A 16.5 kg battery pack must stay down in its tray when the robot drops off a kerb. Allow three times its weight upward, 490 N.

Take the pack's centre as origin, x across and y along. Four posts with M5 threads stand at x = ±30, y = ±141, and end 7 above the pack. Two foam pads, 80 x 30 and 10 thick when free, press on the pack at y = ±110. The pack's sockets fill x = 52 to 72, y = 8 to 88, and stand 8 high; their plugs go in from above.

The same part carries two fuse holders, at y = 20 and y = 64, each on two M4 screws at x = ±30. Everything passes a mouth of 178 x 304. The room is dry and closed. Sixty a year.

One flat plate across the four posts does both jobs. The pads press 31 mm inside the post line, so each end carries 245 N x 31 = 7.6 N m. A section of 84 x 4.76, less two 4 mm screw holes, sees 26 MPa, little for 6061-T6.

The width of 84 gives the pads their full seat and stops 10 short of the sockets, so the plugs can be pulled with the strap in place. The length of 296 leaves 7 beyond the post screws and passes the mouth.

The post holes are 6.0 for M5, because long posts never stand quite true. The fuse holders' M4 threads are tapped straight into the plate, which saves nuts that could fall onto live terminals.

It is laser-cut, drilled and tapped, with no bends. In a dry room it needs no coating.

The part in build123d (millimetres):

```python
"""Battery strap."""

from build123d import *

PLATE = 4.76
CLEAR = {2.5: 2.9, 3: 3.4, 4: 4.5, 5: 5.5, 6: 6.6, 8: 9, 10: 11, 12: 13.5}
TRAY = (170, 296)


def four(x, y, about=(0, 0)):
    """The corners of a rectangle."""
    return [(about[0] + i * x, about[1] + j * y) for i in (-1, 1) for j in (-1, 1)]


def two(x, y=0):
    """A point and its mirror image across x = 0."""
    return [(-x, y), (x, y)]


TRAY_SCREWS = four(30, 141)
ON_STRAP = {"Main fuse": ((48, 22, 24, 2, 1), [(0, 64)]), "Charge fuse": ((48, 22, 24, 2, 1), [(0, 20)])}
EAR = 6
CUT, MIDDLE = Mode.SUBTRACT, ((0, 0),)


def block(size, z0, z1, at=MIDDLE, on=Plane.XY, mode=Mode.ADD):
    """Rectangles of (length, width) or (length, width, corner radius), from z0 to z1."""
    with BuildSketch(on.offset(z0)) as sketch:
        with Locations(*at):
            RectangleRounded(*size) if len(size) > 2 else Rectangle(*size)
    extrude(sketch.sketch, z1 - z0, mode=mode)


def disc(d, z0, z1, at=MIDDLE, on=Plane.XY, mode=Mode.ADD):
    with BuildSketch(on.offset(z0)) as sketch:
        with Locations(*at):
            Circle(d / 2)
    extrude(sketch.sketch, z1 - z0, mode=mode)


def holes(d, z0, z1, at=MIDDLE, on=Plane.XY):
    disc(d, z0, z1, at, on, CUT)


def shifted(points, by):
    return [(x + by[0], y + by[1]) for x, y in points]


def unit_screws(units):
    return [p for size, places in units.values() for place in places for p in shifted(two(size[0] / 2 + EAR), place)]


with BuildPart() as strap:
    block((84, TRAY[1], 6), 0, PLATE)
    holes(CLEAR[5] + 0.5, 0, PLATE, TRAY_SCREWS)
    holes(4, 0, PLATE, unit_screws(ON_STRAP))

result = strap.part
```
